A small sensor post stands on the gripping head of a panel loader. An M8 threaded rod rises from a nut in the frame's slot. Near its top it holds a flat arm, 24 mm wide, with the sensor at its end. Your part keeps the arm at its height and makes the post stiff.

With the frame's top face as datum, the arm's underside must sit at 72 mm. The frame is slotted aluminium profile, 40 mm wide; the slot's mouth under the rod is 8 mm across. The nut on top of the arm clamps everything with up to 5 kN.

The head starts and stops at 6 m/s² all day in dusty air. Forty a year.

A bare M8 rod would sway with the sensor. A tube round it, clamped by the nut, turns rod and tube into one stiff post and sets the height by its length alone.

I saw it to 72 mm from 6063-T6 round tube, 16 mm outside with a 3.5 mm wall. The 9 mm bore slips over the rod with 0.5 mm all round. Its outside stays within the arm's 24 mm.

The slot's mouth is the tight spot: there the tube rests only on the two lips beside the 8 mm gap. About 76 mm² of its end bears on them, so 5 kN presses with 66 MPa, which both aluminium parts can take. A tube of 10 mm outside would hardly reach past the mouth.

The ends are sawn square. No thread or shoulder is needed.

The model, in OpenSCAD:

```openscad
// Mast sleeve.

$fn = 96;

RAM_LOW = 1240;
RAM_FOOT_T = 12;
FRAME_TOP = RAM_LOW - RAM_FOOT_T;
FINGER_Z = 1300;
SLEEVE_D = 16;
SLEEVE_WALL = 3.5;
SLEEVE_L = FINGER_Z - FRAME_TOP;

module mast_sleeve() {
    linear_extrude(SLEEVE_L)
        difference() {
            circle(d = SLEEVE_D);
            circle(r = SLEEVE_D / 2 - SLEEVE_WALL);
        }
}

mast_sleeve();
```
